Inside a robot's aluminium equipment hood, a fixing and sealing face is needed for the floor, which is screwed on from below with M5 screws. The hood's walls form an octagon 1,115 x 535 mm inside, its corners cut by 113.5 mm; the floor is 2.5 mm thick, a foam gasket on it must be held at 2 mm, and nuts on the floor begin 26 mm in from the long walls. The floor stands on four posts, centred 301 mm apart along the hood and 388 mm across. Hood and equipment weigh about 35 kg and see jolts of 3 g in rain and wind; 30 are built a year.

A flat ring in one piece gives the gasket an unbroken face, so I laser-cut it from 2 mm aluminium sheet and weld it to the walls all round. Its outline is that of the walls, which also holds the octagon true while welding.

It is 22 mm wide and so stays 4 mm clear of the floor's nuts.

Twenty-four holes of 7.1 mm run along its middle, at 140 mm on the sides and 125 mm at the ends, with one in each cut corner. They take pressed-in M5 standoffs that reach 2 mm below the ring. These stand on the floor, so the gasket's thickness doesn't depend on how hard the screws are driven.

The hood is stiff and the floor is thin, so a 3 g jolt goes mostly through the four standoffs beside the posts: up to 35 x 29.4 / 4 = 257 N on each. On the ring alone, at 11 mm from the wall and spread at 45 degrees over 29 mm, that would be 146 MPa, and 5052 sheet yields at about 90 MPa beside a weld.

So each of these four holes, 140 mm to either side of the middle on each long side, has two gussets of 2 mm sheet, 20 x 20 mm, welded between the ring's top and the wall, 10 mm to either side of the hole's middle. Their inner corners are cut off by 4 mm to clear the ring's own weld, and with the 16 mm left at the wall the pair takes the bending at 17 MPa. Between the two the ring spans 18 mm and runs on past both, so the 14.9 mm of it beside the hole bend under 257 x 18 / 8 = 578 N mm, which is 58 MPa.

The part in CadQuery (millimetres):

```python
"""Deck ledge."""

from math import pi, tan
import cadquery as cq

STANDOFF_D = 7.1
SHEET = 2.0
DECK_T = 2.5
DECK_X = 560
DECK_Y = 270
DECK_CORNER = 115
DECK_LEDGE = 22
DECK_SCREW_PITCH = (140, 125)  # along the sides and the ends
GUSSET = (20, 4, 10)  # its legs, the corner cut off for the ring's weld, and its distance from the hole's middle


def corners_of(a, b):
    return [(i * a / 2, j * b / 2) for i in (1, -1) for j in (1, -1)]


def both_sides(half):
    """Closes the half of an outline that is symmetric about its upright axis."""
    return [*half, *[(-x, y) for x, y in reversed(half)]]


def deck_plan(inset):
    """The deck's eight corners, so far inside the hood's walls."""
    x, y, corner = DECK_X - DECK_T - inset, DECK_Y - DECK_T - inset, DECK_CORNER - (DECK_T + inset) * (1 - tan(pi / 8))
    return both_sides([(x - corner, -y), (x, corner - y), (x, y - corner), (x - corner, y)])


def deck_screws():
    """Along the middle of the ledge: seven on each side, three at each end, and one in each corner."""
    (x, v), (u, y) = deck_plan(DECK_LEDGE / 2)[2:4]
    return ([(k * DECK_SCREW_PITCH[0], s * y) for s in (1, -1) for k in range(-3, 4)] + [(s * x, k * DECK_SCREW_PITCH[1]) for s in (1, -1) for k in (-1, 0, 1)]
            + corners_of(x + u, y + v))


def deck_plate(inset, t):
    return cq.Workplane("XY").polyline(deck_plan(inset)).close().extrude(t).edges("|Z").fillet(3)


def deck_ring(t, hole):
    return (
        deck_plate(0, t)
        .cut(deck_plate(DECK_LEDGE, t))
        .faces(">Z").workplane(origin=(0, 0, 0))
        .pushPoints(deck_screws())
        .hole(hole)
    )


def make_deck_ledge():  # welded all round inside the hood; its standoffs stand on the floor and set the gasket's squeeze
    ledge, wall, (leg, snip, aside) = deck_ring(SHEET, STANDOFF_D), DECK_Y - DECK_T, GUSSET
    for s in (1, -1):  # gussets to the wall at the four standoffs beside the posts
        for x in [k * DECK_SCREW_PITCH[0] + j * aside for k in (1, -1) for j in (1, -1)]:
            gusset = (
                cq.Workplane("YZ", origin=(x - SHEET / 2, 0, 0))
                .polyline([(s * (wall - u), SHEET + v) for u, v in [(snip, 0), (leg, 0), (0, leg), (0, snip)]])
                .close()
                .extrude(SHEET)
            )
            ledge = ledge.union(gusset)
    return ledge


result = make_deck_ledge()
```
